On each side of an oven, a plate on the cavity wall's outer face carries the drop-down door. Datum: the oven's front face (y = 0, back positive) and the worktop (z = 0).
- Pivot pin at (17, 51) and guide pin at (52, 84), both standing outwards. Each has a 7 mm shoulder, a 90 degree cone 5.7 mm wide under it, and a 4 mm tail to be riveted.
- The inner face lies flat on the wall.
- M3 threads behind the wall at z = 40, y = 50, 95 and 140.
- The door's foot swings through the space below z = 45 in front of y = 42.
- A 16 mm heater bush sits at (90, 68), and a fan housing begins at z = 90.5.
- With someone leaning on the open door, the guide pin takes 208 N, or up to 416 N if the other side has play, 4.7 mm off the plate.
- 400,000 a year, half for each side.

Both sides need the same outline, only with the pins on opposite faces. I keep the plate flat and countersink both pin holes from both faces, so one part serves left and right. One countersink seats the pin's cone; the tail is upset flush into the other, so the plate still lies flat on the wall.

Thickness is 2.5 mm: two countersinks of 0.8 mm leave a 0.9 mm straight land between them. The steel is S355, because the guide pin's load works 4.7 mm off the plate and tries to tip the pin in it.

A compound die blanks the outline. The two pin holes are then drilled and countersunk in a jig, and the plate is zinc plated.

The outline steps back to y = 42 below the pivot for the door's foot. Three screws spread over 90 mm take the turning load, and the outline slopes down behind the guide to clear the heater bush.

The model, in FreeCAD:

```python
"""Hinge plate, drawn lying flat: x and y here are the oven's y and z, and z is the thickness."""

import FreeCAD as App
import Part
from FreeCAD import Vector

TAP = 3
FLOOR_ROW = 40
HINGE_SCREWS = [(y, FLOOR_ROW) for y in (50, 95, 140)]
PIVOT = (17, 51)
GUIDE = (52, 84)
SWING_Y = 42
PLATE_T = 2.5
TAIL_HOLE = 4.1
SINK_D = 5.7
PLAY = 0.2

(py, pz), (gy, gz), (sy, sz) = PIVOT, GUIDE, HINGE_SCREWS[-1]

# outline with a round end about the pivot
points = [(py, pz - 6), (SWING_Y, pz - 6), (SWING_Y, sz - 6), (sy + 7, sz - 6), (sy + 7, sz + 6), (gy + 16, sz + 13),
          (gy + 6, gz + 6), (gy - 8, gz + 6), (gy - 14, pz + 6), (py, pz + 6)]
sides = Part.makePolygon([Vector(x, y, 0) for x, y in points])
round_end = Part.Arc(Vector(py, pz + 6, 0), Vector(py - 6, pz, 0), Vector(py, pz - 6, 0)).toShape()
outline = Part.Wire(sides.Edges + [round_end])
plate = Part.Face(outline).extrude(Vector(0, 0, PLATE_T))

corners = [e for e in plate.Edges
           if e.BoundBox.ZLength > PLATE_T / 2 and e.CenterOfMass.x > py + 1]
plate = plate.makeFillet(5, corners)

holes = [Part.makeCylinder((TAP + PLAY) / 2, PLATE_T + 2, Vector(x, y, -1)) for x, y in HINGE_SCREWS]

# pivot and guide holes, countersunk from both sides
holes += [Part.makeCylinder(TAIL_HOLE / 2, PLATE_T + 2, Vector(x, y, -1)) for x, y in (PIVOT, GUIDE)]
plate = plate.cut(holes)

rims = [e for e in plate.Edges
        if isinstance(e.Curve, Part.Circle) and abs(e.Curve.Radius - TAIL_HOLE / 2) < 1e-4]
plate = plate.makeChamfer((SINK_D - TAIL_HOLE) / 2, rims)

result = plate
Part.show(result)
```
